The rear fixing of a sweeping robot's side panel lies lower than the chassis rail, so a piece has to hang from the rail and carry it. A round steel standoff, 22 mm across, is welded to this piece with its axis 32 mm below the rail's underside. It starts flush with the rail's outer face and holds the panel 45 mm further out. Someone leaning on the panel may put 300 N on the fixing, down or inward. It works in spray behind the wheel. One is needed on each side, 160 a year.

A downward push of 300 N acts about 50 mm from the middle of the plate and bends it out of its plane with 15 N m. Just above the standoff, 9.53 mm plate is about 52 mm wide and sees 19 MPa. That is light work for S235.

The shape is a trapezium, 60 mm long at the rail for the weld and 40 mm at the foot. It ends 20 mm below the standoff's axis, which leaves 9 mm of flat steel under the standoff for a fillet weld all round. The lower corners are rounded by 12 mm. There are no holes or bends, so it comes off the laser ready to weld, and the same piece fits left and right.

CAD program (FreeCAD, mm):

```python
"""Panel tab. y and z are the vehicle's: y runs to the rear, z is the height above the road, and the rail's underside lies at z = 480. x starts at the plate's own face."""

import FreeCAD as App
import Part
from FreeCAD import Vector

T10 = 9.53
RAIL_Z = 480
PANEL_FIXINGS = [(288, 507), (946, 507), (1524, 448)]


y, z = PANEL_FIXINGS[2]
corners = [(y - 30, RAIL_Z), (y - 20, z - 20), (y + 20, z - 20), (y + 30, RAIL_Z)]
points = [Vector(0, u, v) for u, v in corners]
tab = Part.Face(Part.makePolygon(points + points[:1])).extrude(Vector(T10, 0, 0))

# The two lower corners, along the thickness
lower = [
    e for e in tab.Edges
    if abs(e.CenterOfMass.x - T10 / 2) < 0.01 and abs(e.CenterOfMass.z - (z - 20)) < 0.01
]
tab = tab.makeFillet(12, lower)

result = tab
Part.show(result)
```
